Two of these hand grips lock a mixer's clamp plate to its posts, 2,000 a year in all. Each is fixed for good to a stock M6 x 35 bolt with a hexagon head, 10 mm across flats and 4 mm high. The bolt runs sideways through a threaded collar and presses its tip on the post; from the post's surface to the collar's outside is 11 mm. To park the plate, the tip runs a further 1.4 mm into a groove, and fingers still need some room behind the grip. A gloved, perhaps wet hand must reach 1.5 N m. It is wiped with 70% ethanol.

Phenolic (bakelite) is hard, glossy and stands wiping, and it can be pressed straight round the bolt's head. The hexagon keys the grip, so no glue or pin carries the torque.

The rim is 38 mm across, so 1.5 N m takes about 40 N from each side of the hand. Seven flutes, 2.2 mm deep, stop a wet glove from slipping.

A hub of 21 mm diameter and 14 mm length grips the shank below the head and leaves 21 mm of the bolt free. Of that, 11 mm reaches through the collar, so the hub stands 10 mm off when locked and 8.5 mm off when parked. Behind the lobes the fingers keep 22 mm or more.

The widest line lies at the underside of the lobes, level with the seat of the bolt's head. The mould parts there, and hub and rim taper by 1° away from it.

The model, in FreeCAD:

```python
"""Knob. A lobed grip, moulded round the head of an M6 bolt whose tip is at z = 0."""

import FreeCAD as App
import Part
from FreeCAD import Vector
from math import cos, pi, radians, sin, sqrt, tan

DRAFT = 1
KNOB_D, KNOB_T, KNOB_DOME, KNOB_HUB_D, KNOB_HUB_L, STUD_FREE, STUD_L = 38, 11, 2.5, 21, 14, 21, 35
LOBES, FLUTE_R, FLUTE_DEPTH = 7, 5, 2.2
KNOB_HEAD = STUD_FREE + KNOB_HUB_L
LEAN = tan(radians(DRAFT))
HEADS = {"cap": {3: (5.5, 3), 4: (7, 4), 5: (8.5, 5), 6: (10, 6)}, "button": {4: (7.6, 2.2), 5: (9.5, 2.75), 6: (10.5, 3.3)},
         "pan": {3: (5.6, 2.4), 4: (8, 3.1)}, "hexagon": {6: (10, 4), 10: (16, 6.4)}}


def make_hex_bolt(length, size=6):
    """ISO 4017."""
    flats, height = HEADS["hexagon"][size]
    corner = flats / 2 / cos(pi / 6)
    points = [Vector(corner * cos(i * pi / 3), corner * sin(i * pi / 3), 0) for i in range(6)]
    head = Part.Face(Part.makePolygon(points + points[:1])).extrude(Vector(0, 0, height))
    shank = Part.makeCylinder(size / 2, length, Vector(0, 0, -length))
    return head.fuse(shank).removeSplitter()


def make_arc(centre, start, end):
    """The shorter arc about centre."""
    middle = (start - centre) + (end - centre)
    middle.normalize()
    return Part.Arc(start, centre + middle * (start - centre).Length, end).toShape()


rim, hub, crown = KNOB_D / 2, KNOB_HUB_D / 2, KNOB_HEAD + KNOB_T + KNOB_DOME
brim = Vector(rim - LEAN * KNOB_T, 0, KNOB_HEAD + KNOB_T)
top = Vector(0, 0, crown)

# The dome is a sphere, level at the crown and passing through the brim
dome_r = (brim.x ** 2 + KNOB_DOME ** 2) / (2 * KNOB_DOME)
dome_centre = Vector(0, 0, crown - dome_r)

# The brim's fillet touches the drafted side and the dome
brim_r = 1
side = Vector(-sin(radians(DRAFT)), 0, cos(radians(DRAFT)))
inward = Vector(-cos(radians(DRAFT)), 0, -sin(radians(DRAFT)))
offset = brim + inward * brim_r - dome_centre
along = offset.dot(side)
drop = along - sqrt(along ** 2 - offset.dot(offset) + (dome_r - brim_r) ** 2)
side_end = brim - side * drop
fillet_centre = side_end + inward * brim_r
dome_end = dome_centre + (fillet_centre - dome_centre) * (dome_r / (dome_r - brim_r))

outline = Part.makePolygon([
    top,
    Vector(0, 0, STUD_FREE),
    Vector(hub - LEAN * KNOB_HUB_L, 0, STUD_FREE),
    Vector(hub, 0, KNOB_HEAD),
    Vector(rim, 0, KNOB_HEAD),
    side_end,
])
section = Part.Face(Part.Wire(outline.Edges + [
    make_arc(fillet_centre, side_end, dome_end),
    make_arc(dome_centre, dome_end, top),
]))
knob = section.revolve(Vector(0, 0, 0), Vector(0, 0, 1), 360)

flute = Part.makeCone(FLUTE_R, FLUTE_R + LEAN * crown, crown, Vector(rim + FLUTE_R - FLUTE_DEPTH, 0, KNOB_HEAD))
for i in range(LOBES):
    knob = knob.cut(flute.rotated(Vector(0, 0, 0), Vector(0, 0, 1), i * 360 / LOBES))

hub_end = [e for e in knob.Edges if all(abs(v.Z - STUD_FREE) < 0.01 for v in e.Vertexes)]
knob = knob.makeFillet(1, hub_end)
knob = knob.cut(make_hex_bolt(STUD_L).translated(Vector(0, 0, STUD_L)))

result = knob
Part.show(result)
```
